The rear end of a fan-cooled motor needs a shield that carries the rear bearing. Datum is the frame's rear face; minus points to the fan.

- Frame: a spigot 96.94 mm across and 3 mm long, and four M5 threads on a 56 mm radius at 45 degrees.
- Bearing 6202, 35 mm across, from -4 to +7. It must slide endways, pushed by a wave washer that is 1.7 mm high when fitted and gives 60 N.
- Shaft seal, 26 x 7 mm, behind the washer, on a 15 mm shaft.
- Fan: its disc turns at -17.
- Cowl: 65 mm inside radius at its corners, held by two M4 screws at -4, at 33 and 237 degrees.

Cooling air must pass forward between shield and cowl. The bearing carries about 105 N. Dust and splashes must stay out of the motor. 20,000 a year.

Bearing bore and frame recess must share one axis, or the rotor sits crooked in its air gap. With everything machined opening towards the motor, one chucking turns the 97 mm recess, the 35 mm bearing bore, the washer's shoulder and the 26 mm seal seat. At this volume the blank is pressure die cast in A380.

The load is small, so the wall is 3.5 mm. A hub projects inward round the bearing and outward round the seal, ending at -14, which is 3 mm short of the fan.

A full disc out to the cowl would choke the air. Instead, 8 mm thick ears reach out at the four frame screws only. Two of them are widened by 12 degrees to take the cowl's M4 threads, and all four end at the 65 mm radius, so the cowl rests on them.

The bearing bore is 35 mm without any press, which lets the outer ring slide.

CAD program (FreeCAD, mm):

```python
"""Rear shield."""

from math import cos, radians, sin, tan

import FreeCAD as App
import Part
from FreeCAD import Vector

STOCK = 0.6  # on castings
LEAD = 0.4  # 30 degree lead-in of bearing and seal bores
BOX_X = -89
FRAME_REAR = -59
FRAME_SPIGOT = 97
REAR_SCREW_R = 56
REAR_BEARING_X = -152
COWL_R = 66
COWL_T = 1
COWL_SCREW_ANGLES = (33, 237)


def polar(radius, angle):
    return radius * cos(radians(angle)), radius * sin(radians(angle))


def four(radius, start=45):
    return [polar(radius, start + 90 * k) for k in range(4)]


def turned(points):
    """A section of (radius, z) points, revolved about z."""
    corners = [Vector(r, 0, z) for r, z in points]
    section = Part.Face(Part.makePolygon(corners + corners[:1]))
    return section.revolve(Vector(0, 0, 0), Vector(0, 0, 1), 360)


def lead_in(radius, z, way):
    """The two points of a bore's mouth at z; the bore runs up (1) or down (-1)."""
    return [(radius + LEAD, z), (radius, z + way * LEAD / tan(radians(30)))]


def shaft(outline):
    return turned([(0, outline[0][1]), *outline, (0, outline[-1][1])])


EAR_T, WAVE_HEIGHT = 8, 1.7  # the wave washer is 3.8 high when free
REAR_SEAT = REAR_BEARING_X - WAVE_HEIGHT - BOX_X - FRAME_REAR  # the wave washer's shoulder
REAR_BORE = [(FRAME_SPIGOT / 2, 0), (FRAME_SPIGOT / 2, -3.5), (45, -3.5)]
REAR_SEAL = REAR_SEAT - 7.1
REAR_HUB = [*lead_in(17.5, 8, -1), (17.5, REAR_SEAT), *lead_in(13, REAR_SEAT, -1), (13, REAR_SEAL), (10, REAR_SEAL)]


def cast_ear(angle, width):
    """An ear at an angle about z, with 2 degrees of draft toward its lower face."""
    height = EAR_T + STOCK
    d = height * tan(radians(2))
    ear = Part.makeWedge(48, 0, -width / 2, -width / 2 + d, 48 + d,
                         68, height, width / 2, width / 2 - d, 68 - d)
    # the wedge narrows along y, which is turned to point down
    turn = App.Rotation(Vector(0, 0, 1), angle) * App.Rotation(Vector(1, 0, 0), -90)
    ear.Placement = App.Placement(Vector(0, 0, STOCK), turn)
    return ear


def cast_rear_shield():
    ears = [cast_ear(45 + 90 * k, 12) for k in range(4)] + [cast_ear(a, 16) for a in COWL_SCREW_ANGLES]
    height = EAR_T + STOCK
    rim_r = COWL_R - COWL_T
    rim = Part.makeCone(rim_r - height * tan(radians(0.6)), rim_r, height, Vector(0, 0, -EAR_T))
    shield = ears[0].multiFuse(ears[1:]).removeSplitter().common(rim)

    # turned by 45 degrees, so that the seam of the disc's edge falls inside an ear
    disc = shaft([(17, -14), (18, -EAR_T), (52, -EAR_T), (52.5, STOCK)])
    shield = shield.fuse(disc.rotated(Vector(0, 0, 0), Vector(0, 0, 1), 45)).removeSplitter()
    shield = shield.cut(shaft([(46, -4.5), (46.2, -2.9), (47.9, -2.9), (48.1, STOCK)]))

    hub = Part.makeCone(22, 22 - 13 * tan(radians(2)), 13, Vector(0, 0, -5))
    shield = shield.fuse(hub).removeSplitter()
    return shield.cut(shaft([(10.4, -14), (10.5, REAR_SEAL + STOCK), (12.3, REAR_SEAL + STOCK), (12.6, REAR_SEAT + STOCK),
                             (16.8, REAR_SEAT + STOCK), (17.2, 8)]))


def tapped_hole(angle):
    """An M4 hole, 8 deep, drilled toward the z axis from the rim of an ear."""
    hole = turned([(0, 0), (2, 0), (2, -8), (1.65, -8), (1.65, -11), (0, -11 - 0.6 * 1.65)])
    outward = App.Rotation(Vector(0, 0, 1), Vector(*polar(1, angle), 0))
    hole.Placement = App.Placement(Vector(*polar(COWL_R - COWL_T, angle), -EAR_T / 2), outward)
    return hole


shield = cast_rear_shield()
shield = shield.cut(turned([(45, 2), (70, 2), (70, 0), *REAR_BORE]))
shield = shield.cut(shaft(REAR_HUB))
for x, y in four(REAR_SCREW_R):
    shield = shield.cut(Part.makeCylinder(5.5 / 2, 10, Vector(x, y, -9)))
for angle in COWL_SCREW_ANGLES:
    shield = shield.cut(tapped_hole(angle))

result = shield.removeSplitter()
Part.show(result)
```
